- Takes the knocks all round a square robotic mower that meets trees and walls at 0.37 m/s with 18.5 kg behind it.
- Heights are from the ground, reaches from the mower's middle square to each side.
- It sits on the shell's flange: top face at 217, edge at reach 261, corners R91. Above the flange the shell's wall stands at reach 251 at height 239, corners R81.
- The flange has holes for 2.9 mm screws from below: on each side at reach 257, 93 either way from the middle; at each corner three on R87 about (170, 170), at 22, 45 and 68 degrees.
- An axle pin of 12 mm, with a clip of 18.5, lies at height 188 in the middle of front and rear and is drawn out forwards or backwards.
- Rain runs down the shell onto it.
- Must stay within reach 300.
- Sun, frost, hosing; 3,000 a year.

One closed ring has no joints to catch on a trunk, and moulding gives it in one shot. ASA stays tough in sunlight.

The section is a hollow hood, about 3 mm thick (2.6 at its thinnest, at height 200), open below. It runs from height 193 to 239 and reaches 266.5, so it touches 5.5 mm before the flange's edge does. Its upper corner is well rounded and slopes in to the shell, so that a low branch slides off.

Twenty bosses stand on the flange at the given holes. Each is tied outward by a short rib, which passes a blow into the flange instead of bending the boss. The screw holes in them end at height 229, which clears the screws' tips, at 227.5 at the highest, and leaves 2.9 mm of skin between the holes' outer edge and the sloping face. Holes up to 234 would leave only 0.1 mm there, which won't mould soundly.

The foot at 193 would cross the axle pin's top at 194 and its clip. An arch of R19 at front and rear clears both, and the pin comes out with the bumper in place.

The upper lip ends 0.6 mm from the shell. Notches 5 mm wide, 31 mm apart along the sides, let the rain fall behind the hood onto the flange, where it runs off through the slit of 0.9 mm between the flange's edge and the hood.

CAD program (build123d, mm):

```python
"""Bumper."""

import math
from functools import cache
from build123d import *

WALL = 3
DRAFT, PIN_DRAFT = 1, 0.6
PILOT = {2.9: 2.3, 3.5: 2.8, 4.2: 3.3}  # cored for thread-forming screws
WIDTH = 533
CORE = 170  # the centres of all corner radii
SHELL_FOOT = 214
WAIST = 239
WAIST_REACH = 251
BUMPER_FOOT, BEAD_TOP, BUMPER_KNEE = 193, 200, 225
NOTCH_PITCH, NOTCH_W, NOTCH_DEEP = 31, 5, 4
ARCH_R = 19
RIM_SCREW_REACH, RIM_SCREW_ALONG, RIM_SCREW_ANGLES = 257, 93, (22, 45, 68)
UP = (Align.CENTER, Align.CENTER, Align.MIN)
QUARTERS = [Rot(0, 0, 90 * k) for k in range(4)]
ENDS = [Rot(0, 0, 0), Rot(0, 0, 180)]


def tan(degrees):
    return math.tan(math.radians(degrees))


def polar(radius, degrees, centre=(0, 0)):
    return centre[0] + radius * math.cos(math.radians(degrees)), centre[1] + radius * math.sin(math.radians(degrees))


def pair(x, y):
    return [(x, y), (-x, y)]


def turned(points, places):
    return [tuple((place * Pos(*point)).position)[:2] for place in places for point in points]


def rounded(width, length, radius, at=(0, 0)):
    with BuildSketch() as outline:
        with Locations(at):
            RectangleRounded(width, length, radius)
    return outline.sketch


def polygon(points, radii=0):
    """A polygon with one radius at all corners, or {corner: radius}."""
    area = sum(a[0] * b[1] - a[1] * b[0] for a, b in zip(points, [*points[1:], points[0]]))
    with BuildSketch() as outline:
        Polygon(*(points if area > 0 else points[::-1]), align=None)
        if isinstance(radii, dict):
            for corner, radius in radii.items():
                fillet(outline.vertices().sort_by_distance((*points[corner], 0))[0], radius)
        elif radii:
            fillet(outline.vertices(), radii)
    return outline.sketch


def drafted(outline, wide, narrow, draft=DRAFT, edge=0):
    """The outline at the height wide, tapering to the height narrow, where its edge is rounded."""
    with BuildPart() as block:
        extrude(outline, amount=abs(narrow - wide), taper=draft)
        if edge:
            fillet(block.edges().group_by(Axis.Z)[-1], edge)
        if narrow < wide:
            mirror(about=Plane.XY, mode=Mode.REPLACE)
    return block.part.moved(Pos(0, 0, wide))


def bosses(points, diameter, wide, narrow, draft=DRAFT, mode=Mode.ADD):
    """Round bosses, or cored pockets, of that diameter at the height narrow."""
    height = abs(narrow - wide)
    radii = (diameter / 2 + height * tan(draft), diameter / 2)
    with Locations(*[(x, y, min(wide, narrow)) for x, y in points]):
        Cone(*(radii if narrow > wide else radii[::-1]), height, align=UP, mode=mode)


def cored(points, diameter, mouth, end):
    """Holes with draft, of that diameter at their mouth."""
    bosses(points, diameter - 2 * abs(end - mouth) * tan(PIN_DRAFT), mouth, end, PIN_DRAFT, Mode.SUBTRACT)


def cross_hole(at, along, diameter, depth, mode=Mode.SUBTRACT):
    with Locations(Plane(at, z_dir=along)):
        Cylinder(diameter / 2, depth, align=UP, mode=mode)


def rib(start, end, thickness, wide, narrow, draft=0.5):
    """A straight rib of that thickness at the height wide."""
    run = Vector(*end) - Vector(*start)
    with BuildSketch() as outline:
        with Locations((Vector(*start) + Vector(*end)) / 2):
            Rectangle(run.length, thickness, rotation=math.degrees(math.atan2(run.Y, run.X)))
    return drafted(outline.sketch, wide, narrow, draft)


def squared(section):
    """A section of (reach, height), from CORE outward, run along four sides and round four corners."""
    with BuildPart() as quarter:
        extrude(Plane.XZ.offset(CORE) * section, amount=2 * CORE, dir=(0, 1, 0))
        revolve(Plane.XZ.offset(-CORE) * section, Axis((CORE, CORE, 0), (0, 0, 1)), 90)
    box = section.bounding_box()
    with BuildPart() as whole:
        with Locations(*QUARTERS):
            add(quarter.part)
        if box.min.X < CORE + 1:
            with Locations((0, 0, box.min.Y)):
                Box(2 * CORE, 2 * CORE, round(box.size.Y, 4), align=UP)
    return whole.part


GUARD_SCREWS = [polar(RIM_SCREW_REACH - CORE, angle, (CORE, CORE)) for angle in RIM_SCREW_ANGLES]
BUMPER_SCREWS = turned(pair(RIM_SCREW_ALONG, RIM_SCREW_REACH), QUARTERS)
RIM_SCREWS = BUMPER_SCREWS + turned(GUARD_SCREWS, QUARTERS)
LIP_REACH = WAIST_REACH + 0.6


@cache
def bumper_form(inset):
    """The bumper as a solid, so far under its face."""
    reach, foot, top = WIDTH / 2, BUMPER_FOOT - inset, WAIST - inset
    bead = [(reach - 0.2, BEAD_TOP - 1), (reach - 1.2, BEAD_TOP)] if not inset else []
    points = [(CORE, foot), (reach - 1.1 * inset, foot), *bead, (reach - 2 - inset, BUMPER_KNEE - 0.4 * inset), (LIP_REACH + 3 - 0.5 * inset, top), (CORE, top)]
    return squared(polygon(points, {len(points) - 3: 16 - inset}))


def notch_places():
    side = [Location((NOTCH_PITCH * (k - 5.5), -CORE, 0)) for k in range(12)]
    corner = [Location((CORE, -CORE, 0), (0, 0, 22.5 * (k + 0.5))) for k in range(4)]
    return [quarter * place * Pos(0, CORE - LIP_REACH) for quarter in QUARTERS for place in side + corner]


with BuildPart() as lugs:
    for x, y in RIM_SCREWS:
        outward = Vector(math.copysign(max(abs(x) - CORE, 0), x), math.copysign(max(abs(y) - CORE, 0), y))
        with Locations(Location((x, y, 0), (0, 0, math.degrees(math.atan2(outward.Y, outward.X))))):
            add(rib((1.5, 0), (7, 0), 2.2, WAIST, SHELL_FOOT + WALL))
    bosses(RIM_SCREWS, 5.8, WAIST, SHELL_FOOT + WALL, PIN_DRAFT)
    add(bumper_form(1), mode=Mode.INTERSECT)
with BuildPart() as bumper:
    add(bumper_form(0))
    add(bumper_form(WALL), mode=Mode.SUBTRACT)
    add(lugs.part)
    add(drafted(rounded(2 * LIP_REACH, 2 * LIP_REACH, LIP_REACH - CORE), WAIST - NOTCH_DEEP, WAIST + 1), mode=Mode.SUBTRACT)
    with Locations(*notch_places()):
        add(drafted(rounded(NOTCH_W, 2 * NOTCH_DEEP, 1.5), WAIST - 10, WAIST + 1), mode=Mode.SUBTRACT)
    for end in ENDS:  # arches in front of the axles' pivot pins
        with Locations(end):
            cross_hole((0, -LIP_REACH, BUMPER_FOOT - 1), (0, -1, 0), 2 * ARCH_R, 20)
    cored(RIM_SCREWS, PILOT[2.9] + 0.1, SHELL_FOOT + WALL, WAIST - 10)  # past the screws' tips, but well under the sloping face

result = bumper.part
```
